- A drain pipe runs out from under an air tank to a valve behind it, and people step on the valve. This part holds the pipe where it passes the tank's support ring.
- Datum: the ring's lower edge, at the rear. The ring's outside radius is 280 mm and its wall rises 85 mm from the datum.
- Pipe: 26.7 mm outside, running straight out from the ring, axis 17.4 mm below the datum.
- Floor, at its closest: 50 mm below the datum.
- Load: 1.9 kN downward from the pipe.
- The pipe is already screwed in when this part goes on; its outer end is still free.
- Wet surroundings. 400 a year.

The pipe's free end lets a closed plate slide over it, so no clamp or split is needed. The guide is a flat 5 mm plate of S235 cut by laser, 44 mm wide and 80 mm high, and it is welded flat against the ring. It is painted with the tank, against the wet.

The hole is 27.5 mm, which gives 0.4 mm of play a side. Its position takes up the pipe's real height, because the guide is welded only after it is on the pipe.

The plate reaches 40.6 mm up the ring for its welds. Below the pipe it ends 10.6 mm above the floor.

The narrowest metal is 8.25 mm, under and beside the hole. The round pipe has play in the hole, so it bears on the middle of the lower strip. Taken as a fixed beam loaded there, the strip sees 1,900 × 35.75 / 8 / 56.7 = 150 MPa. The side strips share that bending and add 950 / 41.25 = 23 MPa of pull, so they see 173 MPa against a yield of 235 MPa. A plate 40 mm wide would leave only 6.25 mm round the hole. Its side strips would see 276 MPa, 41 MPa over the yield, and start to bend for good under the full load. The corners are rounded to 5 mm.

The part in CadQuery (millimetres):

```python
"""Drain guide. The origin is on the pipe's axis, 17.4 mm below the ring's lower edge; Y points up and Z in toward the ring."""

import cadquery as cq

LUG_T = 5
LUG_CORNER = 5
GUIDE_W, GUIDE_H, GUIDE_HOLE = 44, 80, 27.5  # takes a tread or kick on the valve off the drain's threads

guide = (
    cq.Workplane("XY")
    .center(0, (GUIDE_H - GUIDE_W) / 2)
    .rect(GUIDE_W, GUIDE_H)
    .extrude(LUG_T)
    .edges("|Z")
    .fillet(LUG_CORNER)
    .cut(cq.Workplane("XY").circle(GUIDE_HOLE / 2).extrude(LUG_T))
)

result = guide
```
